- Visible outer face of a robot's signal arm, one each side: 300 a year.
- Datum: pivot axis, y up; z outward from the shell's open edge.
- It covers a metal plate from 67 mm above the pivot to 351 below, at most 132 mm wide. The plate's outer face is at z = 6.
- Screws of 2.9 mm come through the plate at (0, 52), (±48, -70) and (±28, -240) and reach 9 mm past it.
- Light bar: its window is 11 mm wide, from 15 to 211 mm below the pivot, flush with the face. The bar's flange, 3 mm larger all round, is bonded behind.
- The body's wall lies 12 mm behind z = 0 at the pivot, but only 2.7 mm at 354 mm below it. Nothing may stand behind z = 0.
- Load: 100 N outward pull at 298 mm below the pivot.
- It swings among people; no sharp edges.

Soft edges outside and screw bosses inside call for injection moulding, and one symmetrical shape lets a single tool make all 300. ABS takes knocks and paint.

The wall is 2.5 mm and the shell 22 mm deep. Its side leans in 0.4 mm over the first 8 mm, which is the draft, then rounds over to the face. The curve leaves no hard corner towards the face, and stiffens the thin wall. The open edge is flat at z = 0, clear of the body. Its outer corner has a 1 mm radius all round: left square, it would be a sharp edge that people can touch as the arm swings. The radius leaves 1.5 mm of the wall flat, and the mould parts where it meets the side.

Five bosses, 6.5 mm across with 2.3 mm pilot holes, stand on the plate at z = 6. Pulled with 100 N near the tip, the lower pair carries 100 × (298 - 70) / (240 - 70) = 134 N, or 67 N a screw.

The light's window has 0.2 mm of play all round. Near the tip a round badge field, 59 mm across, stands 2.5 mm proud of the face.

The part in FreeCAD (millimetres):

```python
"""Paddle shell."""

import math

import FreeCAD as App
import Part
from FreeCAD import Vector

FAR = 400
THIN_WALL = 2.5
PADDLE = [(0, -70), (35, -58), (57, -29), (67, 5), (69.5, 40), (67, 80), (57, 148), (47, 224), (44, 275), (46, 310), (33, 341), (0, 354)]
PADDLE_SECTION = [(0, 0), (0.4, 8), (2, 14), (6, 19), (13, 22)]  # inset, height
PADDLE_RIM_R = 1  # outer corner of the open edge, which people can touch
PADDLE_LIGHT, BADGE_AT, BADGE_R = (15, 211, 11), 298, 31
PADDLE_BACK = (2, 6)
PADDLE_BOSSES = [(0, -52), (-48, 70), (48, 70), (-28, 240), (28, 240)]


def drawn_in(points, by):
    """A row of points that runs anticlockwise, moved inward along its normals."""
    points = [Vector(*p) for p in points]
    moved = []
    for k, p in enumerate(points):
        before = p - points[max(k - 1, 0)]
        after = points[min(k + 1, len(points) - 1)] - p
        way = before * (1 / (before.Length ** 2 or 1)) + after * (1 / (after.Length ** 2 or 1))
        way.normalize()
        moved.append((p.x - by * way.y, p.y + by * way.x))
    return moved


def bosses(points, d, hole, z, root):
    """Drafted bosses that stand at z and run into the wall at root, with a fillet."""
    foot = d / 2 + (root - z) * math.tan(math.radians(1))
    post = Part.makeCone(d / 2, foot, root + 0.1 - z, Vector(0, 0, z))
    boss = post.fuse(Part.makeCylinder(foot + 1.2, 0.4, Vector(0, 0, root + 0.1)))
    corner = [e for e in boss.Edges if isinstance(e.Curve, Part.Circle) and abs(e.Curve.Radius - foot) < 1e-4]
    boss = boss.makeFillet(1, corner)

    hole_r = hole / 2 + 0.03
    hole_top_r = hole_r - (root - z) * math.tan(math.radians(0.55))
    boss = boss.cut(Part.makeCone(hole_r, hole_top_r, root - z, Vector(0, 0, z)))
    return [boss.translated(Vector(x, y, 0)) for x, y in points]


def paddle_outline(z, inset):
    """About the pivot; the tip points to -y and the outer face to +z."""
    right = [(half, -down) for half, down in PADDLE[::-1]]
    loop = right + [(-x, y) for x, y in right[-2:0:-1]]
    points = drawn_in(loop[-1:] + loop + loop[:1], inset)[1:-1]
    curve = Part.BSplineCurve()
    curve.interpolate(Points=[Vector(x, y, z) for x, y in points], PeriodicFlag=True)
    return Part.Wire([curve.toShape()])


def paddle_form(wall):
    rows = [(-inset, z) for inset, z in [(-0.3, -6 - wall)] + PADDLE_SECTION]
    top = PADDLE_SECTION[-1][1]
    rows = drawn_in(rows, wall)
    form = Part.makeLoft([paddle_outline(min(z, top - wall), -out) for out, z in rows], True, False, False, 8)
    badge = Part.makeCone(BADGE_R - wall / 2, BADGE_R - 5 - wall / 2, 3.5, Vector(0, -BADGE_AT, top - wall - 1))
    return form.fuse(badge)


def paddle_light_slot(z, grow=0):
    start, end, width = PADDLE_LIGHT
    r = width / 2 + grow
    high, low = -start - width / 2, -end + width / 2
    return Part.Face(Part.Wire([
        Part.LineSegment(Vector(r, low, z), Vector(r, high, z)).toShape(),
        Part.Arc(Vector(r, high, z), Vector(0, high + r, z), Vector(-r, high, z)).toShape(),
        Part.LineSegment(Vector(-r, high, z), Vector(-r, low, z)).toShape(),
        Part.Arc(Vector(-r, low, z), Vector(0, low - r, z), Vector(r, low, z)).toShape(),
    ]))


def paddle_bosses():
    return bosses([(x, -down) for x, down in PADDLE_BOSSES], 6.5, 2.3, PADDLE_BACK[1], PADDLE_SECTION[-1][1] - THIN_WALL + 0.5)


def make_paddle_shell():
    shell = paddle_form(0)
    shell = shell.cut(Part.makeBox(2 * FAR, 2 * FAR, FAR, Vector(-FAR, -FAR, -FAR)))
    rim = [e for e in shell.Edges if abs(e.CenterOfMass.z) < 0.01]
    shell = shell.makeFillet(PADDLE_RIM_R, rim)  # still solid, so only the outer edge lies here
    shell = shell.cut(paddle_form(THIN_WALL))
    shell = shell.fuse(paddle_bosses())
    shell = shell.cut(paddle_light_slot(10, 0.2).extrude(Vector(0, 0, 20)))
    return shell.removeSplitter()


result = make_paddle_shell()
Part.show(result)
```
